Users of a syringe pump turn and pull this knob to free or engage the drive nut. Distances in mm outward from the knob's inner face.
- Stem of the nut: 5.95 diameter up to 8, then M5 up to 17.5. The knob turns on it, up to half a turn.
- Lock nut, 8 across flats and 6.2 high, on a washer 10 x 1. It holds the knob on and sets the thread's mesh, so it needs 1.5 of take-up before the washer meets the stem's step. It must be reachable with a socket and must not stick out.
- Brass pin: 3.03 diameter, 7.3 long, 5.7 from the axis, fixed in the knob and standing 2.3 out of the inner face.
- The deck lies 13 below the axis.
- Loads: 128 N on the pin; 24 N to pull the knob out by hand.
- Wiped with ethanol. 1000 a year.

A hand has to pull 24 N on this knob with the deck close below. A diameter of 19 mm leaves 3.5 mm under it, and a fine knurl on the rim gives grip. It is turned from 6061-T6 and anodised, which suits a small handled part that is wiped with ethanol.

The length follows the stem. The washer's seat lies 9.5 mm from the inner face, 1.5 mm beyond the stem's step, which is the take-up asked for. Washer and nut then end at 16.7 mm, and an overall length of 18 mm hides them at every setting. The stem's end lies at 17.5 mm at first, but moves outward as the nut is tightened to take up wear: it shows after 0.5 mm of take-up, and stands 1 mm out of the knob at the full 1.5 mm. The recess round washer and nut is 13 mm wide, so a thin socket has 1.9 mm round the nut's corners.

The bore is 6 mm, close enough on the stem to keep the knob square while the pin presses off centre. The pin's hole is 3 mm wide, for a press fit, and 5 mm deep, which leaves 2.3 mm standing out. There is 4.5 mm of metal between its floor and the washer's seat.

The outer edge is chamfered by 0.8 mm. A short flat is milled on the pin's side.

CAD program (CadQuery, mm):

```python
"""Release knob. The grip carries a fine knurl, which is drawn plain"""

import cadquery as cq

STEM_D = 6
KNOB_D = 19
KNOB_L = 18
KNOB_FLAT = 8
KNOB_FLAT_L = 5
KNOB_SEAT, KNOB_RECESS = 9.5, 13
PIN_D = 3
PIN_R = 5.7
PIN_IN = 5

pin_hole = cq.Workplane("XY").center(PIN_R, 0).circle(PIN_D / 2).extrude(PIN_IN)
flat = (
    cq.Workplane("XY")
    .center(KNOB_FLAT + KNOB_D / 2, 0)
    .box(KNOB_D, KNOB_D, KNOB_FLAT_L, centered=(True, True, False))
)

knob = (
    cq.Workplane("XY")
    .circle(KNOB_D / 2)
    .extrude(KNOB_L)
    .faces(">Z")
    .edges()
    .chamfer(0.8)
    .faces(">Z")
    .workplane(origin=(0, 0, KNOB_L))
    .cboreHole(STEM_D, KNOB_RECESS, KNOB_L - KNOB_SEAT)
    .cut(pin_hole)
    .cut(flat)
)

result = knob
```
